Two identical side walls form the upper tier of a sensor tower, so four a year. The tier is 180 mm long, 214 mm wide over the walls, and 161 mm high. Datum: the centre of the wall's outer face.

- Below: M4 threads at ±60 mm along the wall, 12 mm inward.
- Above: a plate screwed down by M4 at the same places.
- At both ends: removable covers with M4 screws, 12 mm inward, at ±55 mm in height.
- On one wall: a control box with feet 75 mm apart along the wall and 136 mm in height, screwed from inside with 2.9 mm tapping screws. We want to shift it fore and aft.

A hand must reach the cables and controller inside from the free side. About 3 kg of spinning sensor stands on top. Outdoors; the electronics inside are varnished.

A shallow tray gives a wall and all four joint faces in one piece. I laser-cut it from 2 mm 5052 and fold four flanges 24 mm deep. The flanges stop short of the corners, so each folds freely.

The screw line runs 12 mm inward. The lower flange has 4.5 mm holes, for screws driven down into the tier below. The upper and end flanges carry self-clinching M4 nuts, since the plate and covers are screwed from outside, and loose nuts would have to be held by hand through the window.

A window of 156 × 119 mm lets a hand in. Above and below it runs a row of thirteen 3.4 mm holes at a pitch of 12.5 mm. The control box's feet are six pitches apart, so it can move in steps of 12.5 mm, and both walls stay identical. In both rows, 6.5 mm holes lie between the small ones. The window's side margins are 12 mm, and the folded flanges beside them carry the sensor's weight.

The part in build123d (millimetres):

```python
"""Upper tier side."""

import math
from build123d import *

SHEET = 2
BEND_R = 2
TIE_UP_Y = 95
TOWER_L = 180
TOWER_W = 214
TIER_H = (180, 161)
TOWER_FLANGE = 24
TIER_BOLT_X = 60
PANEL_BOLT_Z = 55
PERFORATION = 12.5
PENDANT_FEET = (75, 136)
CLEAR = {2.5: 2.9, 3: 3.4, 4: 4.5, 5: 5.5, 6: 6.6, 8: 9}
CLINCH_NUT = 5.4
DOWN = (Align.CENTER, Align.CENTER, Align.MAX)
CUT = Mode.SUBTRACT


def rounded(points, plane=Plane.XY):
    """The sketch of a polygon; a third number is that corner's radius."""
    face = Face(Wire.make_polygon([p[:2] for p in points]))
    for p in points:
        if len(p) == 3:
            face = face.fillet_2d(p[2], [min(face.vertices(), key=lambda v: math.dist((v.X, v.Y), p[:2]))])
    return plane * (face if face.normal_at().Z > 0 else -face)


def bent(points, t, plane, r=BEND_R):
    """The sketch of sheet t thick that lies to the left of a line of corners, bent at an inner radius r."""
    ways = [(Vector(b) - Vector(a)).normalized() for a, b in zip(points, points[1:])]
    lefts = [Vector(-w.Y, w.X) for w in ways]
    near, far = [points[0]], [tuple(Vector(points[0]) + lefts[0] * t)[:2]]
    for p, a, b in zip(points[1:-1], lefts, lefts[1:]):
        turns_left = a.cross(b).Z > 0
        near.append((*p, r + t * turns_left))
        far.append((*tuple(Vector(p) + (a + b) * (t / (1 + a.dot(b))))[:2], r + t * (not turns_left)))
    return rounded([*near, points[-1], tuple(Vector(points[-1]) + lefts[-1] * t)[:2], *far[::-1]], plane)


def top(z):
    return Plane.XY.offset(z)


def right(y):
    """A face at y that looks to -y, with x and z as its own x and y."""
    return Plane.XZ.offset(-y)


def holes(face, points, d, depth):
    with Locations(*[Location(face) * Pos(*p) for p in points]):
        Cylinder(d / 2, depth, align=DOWN, mode=CUT)


def block(x, y, z, r=0, mode=Mode.ADD):
    """A box between pairs of coordinates, its upright edges rounded by r."""
    corners = [(x[0], y[0]), (x[1], y[0]), (x[1], y[1]), (x[0], y[1])]
    extrude(rounded([(*c, r) if r else c for c in corners], top(z[0])), z[1] - z[0], mode=mode)


def both(half):
    return -half, half


def tray(half_x, half_y, depth, short):
    """Sheet on z = 0 with four flanges that rise to depth, each ending short of the corners."""
    for plane, half, other in ((Plane.XZ, half_x, half_y), (Plane.YZ, half_y, half_x)):
        extrude(bent([(-half, depth), (-half, 0), (half, 0), (half, depth)], SHEET, plane), other - short, both=True)


FLANGE_HOLE = TOWER_W / 2 - TIE_UP_Y


def tower_nuts(height):
    """The inner faces of a side's upper and upright flanges, with the places of their nuts."""
    return [(right(height / 2 - SHEET), [(x, FLANGE_HOLE) for x in both(TIER_BOLT_X)]),
            *((Plane((s * (SHEET - TOWER_L / 2), 0, 0), (0, s, 0), (s, 0, 0)), [(y, FLANGE_HOLE) for y in both(PANEL_BOLT_Z)]) for s in (-1, 1))]


def tower_side(height, foot_x, foot_d):
    """A tray with its outer face on z = 0 and its y up."""
    tray(TOWER_L / 2, height / 2, TOWER_FLANGE, 4.5)
    holes(right(-height / 2), [(x, FLANGE_HOLE) for x in both(foot_x)], foot_d, SHEET)
    for face, points in tower_nuts(height):
        holes(face, points, CLINCH_NUT, SHEET)


with BuildPart() as side:
    tower_side(TIER_H[1], TIER_BOLT_X, CLEAR[4])
    block(both(TOWER_L / 2 - 12), both(TIER_H[1] / 2 - 21), (0, SHEET), 3, CUT)
    holes(top(SHEET), [(k * PERFORATION, y) for k in range(-6, 7) for y in both(PENDANT_FEET[1] / 2)], CLEAR[3], SHEET)
    holes(top(SHEET), [((k + 0.5) * PERFORATION, y) for k in range(-6, 6) for y in both(PENDANT_FEET[1] / 2 - 2)], 6.5, SHEET)

result = side.part
```
